Two brackets at the top of a palletizer's column carry the lift screw. Each must be tied sideways to the column's post next to it.

Datum is the bracket's side wall. The post's face is 70 mm away and parallel, 80 mm wide including its rounded corners of 10 mm radius, and continues above and below. The bracket is a box whose top and bottom flanges are 70 mm apart inside and overhang its wall by 5 mm. The top flange is fitted after the tie.

At the drive's torque limit, the tie passes up to 25 kN from bracket to post, upward or downward. The screw's position depends on it, so it must be stiff. Bracket, tie and post are welded and then powder coated in an oven. Forty a year, for a dry room.

The tie is a short beam, 70 mm long, loaded across its length. A closed square tube is stiff in both directions and gives a weld all round at each end, so I use 70 x 70 x 5 in S235.

The height fills the space between the bracket's flanges with no play, so the tie is set on the bottom flange before the top one is laid on. The flanges' edges are then welded to its top and bottom. On the post it leaves 5 mm each side of the 80 mm face, but only the middle 60 mm is flat. The tie's upright walls stand over the rounded corners, where a gap opens to 10 - √(10² - 5²) = 1.3 mm. The weld must fill it, so its legs are made 1.3 mm longer there.

Two upright walls carry the 25 kN: 25,000 / (2 x 5 x 70) = 36 MPa in shear. Held at both ends, the tube bends with 25,000 x 35 N mm, which on a section modulus of about 24,000 mm³ gives another 36 MPa.

Welding closes both ends, so a 7 mm hole in the lower wall lets the air out during welding and in the oven. Otherwise it is a square saw cut.

CAD program (build123d, mm):

```python
"""Post tie, along y. The origin is in the middle of its underside, so the bracket's wall and the post's face are at y = -35 and 35."""

from functools import cache
from build123d import *

RIGHT = (1, 0, 0)
FAR = (0, 1, 0)
UP = (0, 0, 1)
STANDING = (Align.CENTER, Align.CENTER, Align.MIN)
CUT = Mode.SUBTRACT
SPINE_Z = 100
SPINE_H = 120
SPINE_TOP = SPINE_Z + SPINE_H
SEAT_BAR = (60, 700, 20)
FOOT_Z = SPINE_TOP + SEAT_BAR[2]
FOOT_T = 12
COLUMN_Z, COLUMN_TOP = FOOT_Z + FOOT_T, 2130
COLUMN_H = COLUMN_TOP - COLUMN_Z
POST = (80, 60, COLUMN_H)
POST_Y = 315
HEAD_TUBE = 80
HEAD_WALL = 5
HEAD_Y = 175
HEAD_WEB = HEAD_TUBE - 2 * HEAD_WALL


def facing(at, way, across=None):
    """A place whose z looks along way."""
    return Plane(at, x_dir=across or (FAR if way[0] else RIGHT), z_dir=way).location


def disc(d, z0, z1, points=((0, 0),), mode=Mode.ADD):
    with Locations(*[(x, y, min(z0, z1)) for x, y in points]):
        Cylinder(d / 2, abs(z1 - z0), align=STANDING, mode=mode)


def bore(d, z0, z1, points=((0, 0),)):
    disc(d, z0, z1, points, CUT)


def tube(size, wall, way, corner=None):
    """A hollow section along way, lying on z = 0, with the corners of EN 10219 unless given."""
    corner = corner or 2 * wall
    w, h, length = {RIGHT: (size[1], size[2], size[0]), FAR: (size[0], size[2], size[1]), UP: size}[way]
    with BuildSketch(facing(Vector(0, 0, size[2] / 2) - Vector(way) * (length / 2), way)) as section:
        RectangleRounded(w, h, corner)
        RectangleRounded(w - 2 * wall, h - 2 * wall, corner - wall, mode=CUT)
    extrude(section.sketch, length, dir=way)


@cache
def make_post_tie():
    with BuildPart() as part:
        tube((HEAD_WEB, POST_Y - POST[1] / 2 - HEAD_Y - HEAD_TUBE / 2, HEAD_WEB), HEAD_WALL, FAR)
        bore(7, 0, HEAD_WALL)  # vent
    return part.part


result = make_post_tie()
```
